Where a small aircraft's wing sits on its body, this part fills the wing between its 0.9 mm plastic skins. Stations run aft from the nose, heights from the chord plane. The section is a NACA 2412 of 335 mm chord on the centreline, 0.108 mm less for each millimetre outboard, with its straight trailing edge at station 785. Four metal bushes, 16 mm across, stand at stations 561 and 708, 51 mm either side of the centreline; up to 850 N passes through them together in a 4 g pull-up. A 28 mm spar crosses at station 590, height 5.5. A socket of 56 × 14 mm sits at station 672 and is plugged from below; its cables leave sideways at station 667. A satellite receiver's lead enters on top at station 468 and runs aft to the socket. The skins buckle if much more than 25 mm stays unsupported across the span. Sixty a year.

Bushes, spar, socket and skins all meet here, so one sintered PA12 piece that holds them in place beats a set of glued ribs. At 60 a year it needs no tool.

Two 5 mm ribs run fore and aft through the bushes, whose bosses leave 3 mm of nylon round each. The 850 N passes from boss to rib and into the spar, which is glued in a 28.2 mm bore with a collar 16 mm long at each rib. The 20 mm cable hole weakens the ribs, so they are 16 mm thick from there to the rear bushes.

Between the ribs, 2 mm webs on the centreline and 25 mm either side leave about 23 mm of skin free. The middle web stops at station 520, to let the receiver's lead down; ahead of it the skin spans 48 mm, but is strongly curved. Two cross walls 25 mm apart frame the socket's pocket and back its skin.

CAD program (FreeCAD, mm):

```python
"""Centre block. The two root ribs, with the hardpoints' bosses, the pocket of the wing's socket, and webs that carry the skins between them."""

import math
import FreeCAD as App
import Part
from FreeCAD import Vector

PORT, STARBOARD = 1, -1
HANDS = (PORT, STARBOARD)
UPPER, LOWER = 1, -1
BOND = 0.1  # glue line
TRAILING_Y = 785
ROOT_CHORD = 335
TAPER = 0.108
WING_FOIL = (0.12, 0.02)  # thickness, camber
SKIN, EDGE = 0.9, 1.3  # formed skin, and half the trailing edge
SPAR_D = 28
SPAR_Y = 590
SPAR_Z = 5.5
WAY_Y = 652
WAY_Z = 4
WAY_D = 20
ROOT_WAY_Y = 667
ROOT_WEB_T = 5
SKIN_WEB_T = 2
SKIN_WEB_X = 25
BOLT_Y, ROOT_BOLT_X = (561, 708), 51
BUSH_D = 16
WING_PLUG_Y = 672
WING_PLUG = (56, 14)


def spline(points):
    curve = Part.BSplineCurve()
    curve.interpolate(Points=points, Parameters=[float(k) for k in range(len(points))])
    return curve.toShape()


def block(x0, x1, y0, y1, z0, z1):
    return Part.makeBox(abs(x1 - x0), y1 - y0, abs(z1 - z0), Vector(min(x0, x1), y0, min(z0, z1)))


def rod(d, start, end):
    way = Vector(*end) - Vector(*start)
    return Part.makeCylinder(d / 2, way.Length, Vector(*start), way)


def foil_point(t, chord, foil, side, inset=0):
    """Chord station and height of a NACA four-digit section at t squared of its chord, or of a line inset from it."""
    if inset:
        (y0, z0), (y1, z1) = (foil_point(v, chord, foil, side) for v in (max(t - 0.001, 0), t + 0.001))
        (y, z), step = foil_point(t, chord, foil, side), math.hypot(y1 - y0, z1 - z0)
        return y + side * inset * (z1 - z0) / step, z - side * inset * (y1 - y0) / step
    u, (thick, camber) = t * t, foil
    mean = camber * ((0.8 * u - u * u) / 0.16 if u < 0.4 else (0.2 + 0.8 * u - u * u) / 0.36)
    half = 5 * thick * (0.2969 * t - 0.126 * u - 0.3516 * u ** 2 + 0.2843 * u ** 3 - 0.1036 * u ** 4)
    return u * chord, chord * (mean + side * half) + side * EDGE * u


def foil_wire(place, chord, foil, inset, start, end):
    """A whole section between two chord stations; place puts a station and height into space."""
    t0, t1 = math.sqrt(start / chord), math.sqrt(end / chord)
    top, bottom = ([place(*foil_point(t0 + (t1 - t0) * k / 14, chord, foil, side, inset)) for k in range(15)] for side in (UPPER, LOWER))
    return Part.Wire([spline(top), Part.makeLine(top[-1], bottom[-1]), spline(bottom[::-1]), Part.makeLine(bottom[0], top[0])])


def chord_at(x):
    return ROOT_CHORD - TAPER * abs(x)


def wing_room(stations):
    """What ribs may fill inside the wing's skins."""
    sections = [foil_wire(lambda y, z: Vector(x, TRAILING_Y - chord_at(x) + y, z), chord_at(x), WING_FOIL, SKIN + BOND, 5, chord_at(x) - 16) for x in stations]
    return Part.makeLoft(sections, True, True)


ROOT_BOLTS = [(hand * ROOT_BOLT_X, y) for y in BOLT_Y for hand in HANDS]

parts = []
for hand in HANDS:
    parts.append(block(hand * (ROOT_BOLT_X - ROOT_WEB_T / 2), hand * (ROOT_BOLT_X + ROOT_WEB_T / 2), 440, 790, -30, 40))
    parts.append(block(hand * (ROOT_BOLT_X - 8), hand * (ROOT_BOLT_X + 8), WAY_Y - 2, BOLT_Y[1], -30, 40))  # makes up for the cables' hole
    parts.append(rod(SPAR_D + 5, (hand * (ROOT_BOLT_X - 8), SPAR_Y, SPAR_Z), (hand * (ROOT_BOLT_X + 8), SPAR_Y, SPAR_Z)))
for x, y in ROOT_BOLTS:
    parts.append(Part.makeCylinder(BUSH_D / 2 + 3, 80, Vector(x, y, -40)))
parts.append(block(-ROOT_BOLT_X, ROOT_BOLT_X, WING_PLUG_Y + WING_PLUG[1] / 2 + BOND, WING_PLUG_Y + WING_PLUG[1] / 2 + 3, -30, 40))
nose_wall, socket_wall = 520, WAY_Y
for y in (nose_wall, socket_wall):
    parts.append(block(-ROOT_BOLT_X, ROOT_BOLT_X, y, y + SKIN_WEB_T, -30, 40))
for x in (-SKIN_WEB_X, 0, SKIN_WEB_X):
    for y0, y1 in ((440 if x else nose_wall, socket_wall), (WING_PLUG_Y + WING_PLUG[1] / 2 + 1, 790)):
        parts.append(block(x - SKIN_WEB_T / 2, x + SKIN_WEB_T / 2, y0, y1, -30, 40))
ribs = parts[0].multiFuse(parts[1:]).removeSplitter()
ribs = ribs.common(wing_room((-70, 0, 70)))
for x, y in ROOT_BOLTS:
    ribs = ribs.cut(Part.makeCylinder(BUSH_D / 2 + 0.05, 90, Vector(x, y, -45)))
for y, z, d in ((SPAR_Y, SPAR_Z, SPAR_D + 2 * BOND), (ROOT_WAY_Y, WAY_Z, WAY_D), (495, 4, 16)):
    ribs = ribs.cut(rod(d, (-70, y, z), (70, y, z)))
ribs = ribs.cut(rod(14, (SKIN_WEB_X / 2, nose_wall - 1, 9), (SKIN_WEB_X / 2, socket_wall + 3, 9)))  # the receiver's lead

result = ribs.removeSplitter()
Part.show(result)
```
